A folding two-blade propeller needs a top plate that holds the upper ends of its blade pivots. From the rotor's axis, the pivots stand 30 mm to each side. Each is a steel sleeve, 7.96 mm in diameter, clamped by an M5 screw from above. At 4,000 rpm a blade pulls outward with 1.4 kN, half of which comes to this plate. A wave washer 16 mm across presses on its underside round each sleeve, and the blades swing 90° both ways beneath it.

The finished propeller is mounted as a unit. Four M3 cap screws with 5.5 mm heads, on a 20 mm circle and at 45° to the line of the pivots, must therefore go in from above and seat on the hub below. It works outdoors. Quantity: 300 a year.

The two blades pull against each other, so the plate is mainly a tie between the pivots. I mill it from 6061 flat bar, 4 mm thick, as a slot shape of 84 x 28 mm, and anodise it black against weather.

Each sleeve enters a seat 8.1 mm across and 1.5 mm deep. It carries the pull on its side there, and the screw only clamps. That leaves 2.5 mm under the screw's head and almost 8 mm of metal outboard of the seat.

Four 6 mm holes let the heads of the M3 screws through, so the propeller comes off without being taken apart. A fifth lies on the axis. Two cross slots of 16 x 6 mm take out some mass. They are also the weakest section: 12 x 4 mm remain, and 700 N gives 15 MPa in plain tension, which is low for this alloy.

The part in CadQuery (millimetres):

```python
"""Hub cap."""

import cadquery as cq

PROP_CIRCLE = 20
HUB_L = 84
HUB_W = 28
HUB_T = 4
PIVOT_R = 30
PIVOT_HOLE = 5.2
PIVOT_SEAT_D = 8.1
PIVOT_SEAT = 1.5
CAP_ACCESS, CAP_SLOT = 6, (19, 16, 6)

cap = (
    cq.Workplane("XY")
    .slot2D(HUB_L, HUB_W)
    .extrude(HUB_T)
    .pushPoints([(0, 0)])
    .circle(CAP_ACCESS / 2)
    .cutBlind(HUB_T)
    .polarArray(PROP_CIRCLE / 2, 45, 360, 4)
    .circle(CAP_ACCESS / 2)
    .cutBlind(HUB_T)
    .pushPoints([(-CAP_SLOT[0], 0), (CAP_SLOT[0], 0)])
    .slot2D(*CAP_SLOT[1:], angle=90)
    .cutBlind(HUB_T)
    .pushPoints([(-PIVOT_R, 0), (PIVOT_R, 0)])
    .circle(PIVOT_HOLE / 2)
    .cutBlind(HUB_T)
    .pushPoints([(-PIVOT_R, 0), (PIVOT_R, 0)])
    .circle(PIVOT_SEAT_D / 2)
    .cutBlind(PIVOT_SEAT)
)

result = cap
```
